A robot's camera head must stand 103 mm above the lid of its hull. The part between them also encloses the cable terminals; 120 a year.

Datum: pan axis, at the floor of the lid's recess.
- Below: recess 218.1 mm across and 2 mm deep; four M8 threads on a 202 mm circle at 45 degrees and every 90 from there; an O-ring 182 x 2 mm seals this joint.
- Above: the head's foot, with a spigot of 185.9 mm, 8 mm long, with its own O-ring, 186.8 mm across before it goes in, and 9 mm holes in line with the threads.
- Both neighbours have 5.1 mm dowel holes on the same circle, at 51 and 219 degrees. The head must go back on with its pan zero kept.
- Inside: two terminal blocks, 44 mm across and 30 mm high, one from each end.

The head weighs about 25 kg and rides on 30 degree ramps, outdoors.

On a ramp the head pulls sideways with about 125 N, so strength isn't the issue; sealing and position are. I turn the piece from thicker aluminium tube to 218 mm outside and 186 mm inside.

The 16 mm wall lets four M8 screws run through its full height, in 9 mm holes with 3.5 mm of metal on each side. They clamp foot, pedestal and lid at once, so flanges and a second set of screws aren't needed.

At the bottom a lip narrows the bore to 180 mm. The rebate under it, 1.55 mm deep, squeezes the 2 mm O-ring.

The foot's O-ring stands 0.4 mm proud of the bore all round, so the edge of a plain 0.3 mm chamfer could cut the ring as the head comes down. The top of the bore therefore has a lead-in 1.5 mm long at 20 degrees to the axis, which opens the mouth to 187.1 mm, 0.3 mm wider than the ring. It ends 0.5 mm above the ring's groove, so the ring seals on the straight bore. At the mouth, 2.95 mm of metal is left inside the screw holes.

Two 5 mm dowels are pressed 8 mm into each end. They aren't opposite each other, so the head fits one way only. The outside is painted, but for the lowest 3 mm: the lid's recess leaves only 0.05 mm all round, less than a coat of paint.

The model, in build123d:

```python
"""Pedestal."""

import math
from itertools import accumulate
from build123d import *

CORD = 2
GROOVE_DEEP = 1.55
CLEAR = {3: 3.4, 4: 4.5, 5: 5.5, 6: 6.6, 8: 9, 10: 11, 12: 13}
DOWEL_D = 5
DOWEL_L = 16
DOWN = (Align.CENTER, Align.CENTER, Align.MAX)
FLIP = Rot(180, 0, 0)


def polar(r, angle):
    return r * math.cos(math.radians(angle)), r * math.sin(math.radians(angle))


def circle_of(count, diameter, start=0):
    return [polar(diameter / 2, start + 360 * k / count) for k in range(count)]


def length(steps):
    return sum(step[1] for step in steps)


TOP_Z = 520
LID_T = 10
LID_Z = TOP_Z + LID_T
FOOT_Z = 633
FOOT_CIRCLE = 202
FOOT_SCREWS = circle_of(4, FOOT_CIRCLE, 45)
PEDESTAL_D = 218
PEDESTAL_BORE = 186
FOOT_DOWELS = [polar(FOOT_CIRCLE / 2, a) for a in (51, 219)]  # in both ends of the pedestal: the head goes back on one way only, with its pan zero kept


def on(points, z=0):
    return [Pos(x, y, z) for x, y in points]


def under(points, z=0):
    return [Pos(x, y, z) * FLIP for x, y in points]


def half_section(outside, bore=None, edge=0.5, lip_edge=0):
    """Half section of a turned piece from z = 0 up. A step is (diameter, length), or (diameter, length, end diameter) for a cone.
    Outer corners get a lead-in chamfer, but for the lips of grooves; on the outside these are broken by lip_edge."""
    def line(steps, out, at_lip):
        corners = []
        for k, (step, z) in enumerate(zip(steps, accumulate([0] + [s[1] for s in steps]))):
            lips = [0 <= k + 2 * w < len(steps) and out * steps[k + w][0] < out * step[0] <= out * steps[k + 2 * w][0] + 1 for w in (-1, 1)]
            low, high = (at_lip if lip else edge for lip in lips)
            corners += [(Vector(step[0] / 2, z), low), (Vector(step[2 if len(step) > 2 else 0] / 2, z + step[1]), high)]
        return corners

    corners = line(outside, 1, lip_edge) + line(bore or [(0, length(outside))], -1, 0)[::-1]
    corners = [c for c, before in zip(corners, corners[-1:] + corners) if (c[0] - before[0]).length > 1e-6]
    points = []
    for k, (p, most) in enumerate(corners):
        a, b = p - corners[k - 1][0], corners[(k + 1) % len(corners)][0] - p
        size = min(most, round(0.6 * min(a.length, b.length), 1))
        if p.X > 0 and size > 0.2 and a.normalized().cross(b.normalized()).Z > 0.9999:
            points += [p - a.normalized() * size, p + b.normalized() * size]
        else:
            points.append(p)
    return Plane.XZ * Face(Wire.make_polygon(points))


def drill(places, d, depth):
    with Locations(*places):
        Cylinder(d / 2, depth, align=DOWN, mode=Mode.SUBTRACT)


PEDESTAL_SINK = 2
PEDESTAL_Z, PEDESTAL_SEAL = LID_Z - PEDESTAL_SINK, (182, CORD)
LEAD_IN, LEAD_IN_ANGLE = 1.5, 20  # at the top of the bore, for the O-ring on the foot's spigot: length, and angle to the axis
PEDESTAL_MOUTH = PEDESTAL_BORE + 2 * LEAD_IN * math.tan(math.radians(LEAD_IN_ANGLE))

high = FOOT_Z - PEDESTAL_Z
with BuildPart() as pedestal:
    revolve(half_section([(PEDESTAL_D, high)], [(PEDESTAL_SEAL[0] + 2 * CORD, GROOVE_DEEP), (PEDESTAL_SEAL[0] - 2, 10), (PEDESTAL_BORE, high - GROOVE_DEEP - 10 - LEAD_IN),
                                                 (PEDESTAL_BORE, LEAD_IN, PEDESTAL_MOUTH)], 0.3), Axis.Z)
    drill(under(FOOT_SCREWS), CLEAR[8], high)
    drill(under(FOOT_DOWELS) + on(FOOT_DOWELS, high), DOWEL_D, DOWEL_L / 2)

result = pedestal.part
```
